A mains motor in a closed pump case is cooled by a fan on its rear shaft end, which turns at 2,700 rpm and draws air along the shaft. The shaft is 8 mm with a flat 3.5 mm from its axis; the flat is 10 mm long between its end step and a circlip, and these hold the fan lengthwise. The fan runs inside a fixed ring of 65 mm bore with mains leads just outside it, in air warmed by the motor from a room at up to 40 °C; 5,000 are made a year.

Glass-filled PA6 stays stiff in the motor's warm air, and one moulding makes hub and blades together.

The diameter of 62 mm leaves about 1.5 mm to the ring all round. Five blades, 1.6 mm thick, are set at 25 degrees to the plane of rotation. Seen along the shaft each covers about 43 of its 72 degrees near the tip, so blades never overlap and the mould opens straight, with its parting along the blades. Their outer corners are rounded to 4 mm.

The hub is 14 mm across and 9.8 mm long, 0.2 mm less than the space between step and circlip. A hub that filled this space would leave nothing for tolerances: moulded 0.1 mm too long, it would keep the circlip out of its groove. The hub's grip on the shaft takes care of the play. Its bore is 7.94 mm with a matching flat: the 0.06 mm of interference stops rattle, and the flat carries the torque. A 0.4 mm chamfer at one end starts it on the shaft. This end meets the step, which stands only 0.5 mm above the flat, so a chamfer along the flat would leave a sliver 0.1 mm high to stop the hub. The chamfer is therefore kept to the round part of the bore and the flat's edge left sharp, so that the hub bears on the step's full height.

CAD program (build123d, mm):

```python
"""Fan."""

from build123d import *

DRAFT = 1
SHAFT_D = 8
SHAFT_FLAT = 3.5
LEAD_IN = 0.4
FAN_D = 62
FAN_HUB = 14
FAN_L = 9.8  # the hub, with 0.2 of play between step and circlip
BLADES = 5
BLADE_ANGLE = 25
BLADE_T = 1.6


def blade_plan():
    with BuildSketch() as plan:
        Polygon((5, -2.5), (FAN_D / 2, -12), (FAN_D / 2, 12), (5, 2.5), align=None)
        Circle(FAN_D / 2 - 0.01, mode=Mode.INTERSECT)
        fillet(plan.vertices().filter_by(lambda v: v.X > FAN_D / 3 and abs(v.Y) > 1), 4)
    return plan.sketch


with BuildPart() as blade:
    extrude(blade_plan(), amount=FAN_L, both=True)
    Box(2 * FAN_D, FAN_D, BLADE_T, rotation=(BLADE_ANGLE, 0, 0), mode=Mode.INTERSECT)
with BuildPart() as lead_in:  # only in the round part of the bore: the flat's sharp edge bears on the shaft's step
    with Locations((0, 0, FAN_L / 2)):
        Cone(SHAFT_D / 2 - 0.03, SHAFT_D / 2 - 0.03 + LEAD_IN, LEAD_IN, align=(Align.CENTER, Align.CENTER, Align.MAX))
    split(bisect_by=Plane.XZ.offset(SHAFT_FLAT), keep=Keep.BOTTOM)
with BuildPart() as fan:
    with BuildSketch():
        Circle(FAN_HUB / 2)
    extrude(amount=FAN_L / 2, both=True, taper=DRAFT)
    with PolarLocations(0, BLADES):
        add(blade.part)
    with BuildSketch():  # grips the shaft and its flat
        Circle(SHAFT_D / 2 - 0.03)
        split(bisect_by=Plane.XZ.offset(SHAFT_FLAT), keep=Keep.BOTTOM)
    extrude(amount=FAN_L, both=True, mode=Mode.SUBTRACT)
    add(lead_in.part, mode=Mode.SUBTRACT)

result = fan.part
```
